The elbow of an artificial arm pivots on two equal stub axles, one from each side, so we need 100 a year. Measure from the joint's mid-plane.

The forearm's tongue is 36 mm wide. On each side it has a 16.5 mm pocket whose floor lies 4 mm from the mid-plane, with a hole for an M5 bolt through the web between. The upper arm's cheeks begin at 18.3 mm and have 16.5 mm bores right through to their outer faces at 36 mm.

One M5 bolt clamps both axles to the tongue, and the cheeks swing on them through 105°. Washer, bolt head and locknut must stay below the cheeks' faces, where a socket has to reach them. The locknut is 6.2 mm high and the washer 1 mm. Each axle carries up to 100 N sideways.

A large plain bearing keeps the pressure low enough for printed plastic. The dowel is PETG, printed upright so that it comes out round. At 16.3 mm diameter it has 0.1 mm of play a side in the bore.

It is 21 mm long and reaches from the pocket's floor to 25 mm from the mid-plane. Less its chamfer, about 6.1 mm bears in the cheek: 100 N ÷ (16.3 × 6.1 mm) is 1 MPa. The remaining 11 mm of the cheek's bore takes the washer and locknut, 7.2 mm together.

A 5.5 mm hole passes the bolt, which presses the dowel against the pocket's floor, so the sliding happens in the cheek. Chamfers of 0.6 mm lead it into both bores. It is the same from either end and fits both sides.

CAD program (CadQuery, mm):

```python
"""Elbow dowel."""

import cadquery as cq

SNUG = 0.1  # play a side in the drilled bores
LEAD_IN = 0.6
M5_CLEAR = 5.5
PIVOT_BORE = 16.5
DOWEL_IN = 4
DOWEL_OUT = 25


def make_elbow_dowel():
    """A stub axle. The pivot bolt clamps the pair to the tongue, and they turn in the cheeks, whose bores leave room for an 8 mm socket.

    z = 0 is the end on the pocket's floor, 4 mm from the joint's mid-plane, and z runs outward."""
    length = DOWEL_OUT - DOWEL_IN
    return (
        cq.Workplane("XY")
        .circle(PIVOT_BORE / 2 - SNUG)
        .extrude(length)
        .edges("%CIRCLE")
        .chamfer(LEAD_IN)
        .faces(">Z")
        .workplane(origin=(0, 0, length))
        .hole(M5_CLEAR)
    )


result = make_elbow_dowel()
```
